Each outer wing panel of a small unmanned aircraft slides on to the centre wing over one bar, which carries all of the bending. Crews fit and remove it daily, in dust.

Datum: the middle of the joint.

- On each side a socket 20.4 mm wide (along the chord), 18.4 mm high and 150.6 mm deep receives the bar.
- The outer socket rises 1.5 degrees relative to the inner one.
- The bending moment at the joint is 60 N m at 4 g, upward.
- Other parts fix the panel's twist and stop it sliding off.
- The bar should be as light as the load allows, since the aircraft is short of mass.
- 160 a year.

A bar of 20 x 18 mm fills the sockets with 0.4 mm of play. I mill it from 7075, whose strength leaves a wide margin in thin flanges. Each arm is 150 mm long and rises 0.75 degrees, so the bar itself sets the panel's angle and both sockets can be straight.

Bending loads the top and bottom most, so four slots in each arm, 28 x 12 mm, take out the middle and leave flanges 3 mm thick. At a slot the section modulus is 760 mm3: 60,000 / 760 = 79 MPa. Shear bends the flanges too (285 N on each x 8 mm / 30 mm3 = 76 MPa) and brings the worst slot to about 130 MPa, still under a third of the alloy's yield.

The kink, where the moment is greatest, stays solid. The ends have 1.5 mm chamfers above and below to find the socket.

The model, in build123d:

```python
"""Joiner."""

import math
from functools import cache
from build123d import *

DIHEDRAL = 1.5
JOINER_W = 20
JOINER_H = 18
JOINER_ARM = 150
JOINER_SLOT, JOINER_SLOT_Y = (28, 12), (22, 57, 92, 127)
SIDES = (1, -1)  # left, right
CUT = Mode.SUBTRACT


def joiner_slots():
    return [Rot(0, 0, j * DIHEDRAL / 2) * Pos(j * y, 0) for y in JOINER_SLOT_Y for j in SIDES]


@cache
def make_joiner():
    """Kinked to the dihedral; x along the span, z along the chord."""
    rise = JOINER_ARM * math.tan(math.radians(DIHEDRAL / 2))
    spine = [(-JOINER_ARM, rise), (0, 0), (JOINER_ARM, rise)]
    with BuildPart() as piece:
        with BuildSketch() as plan:
            Polygon(*[(x, y - JOINER_H / 2) for x, y in spine], *[(x, y + JOINER_H / 2) for x, y in spine[::-1]], align=None)
            chamfer([v for v in plan.vertices() if abs(v.X) > 1], 1.5)
            with Locations(*joiner_slots()):
                SlotOverall(*JOINER_SLOT, mode=CUT)
        extrude(amount=JOINER_W / 2, both=True)
    return piece.part


result = make_joiner()
```
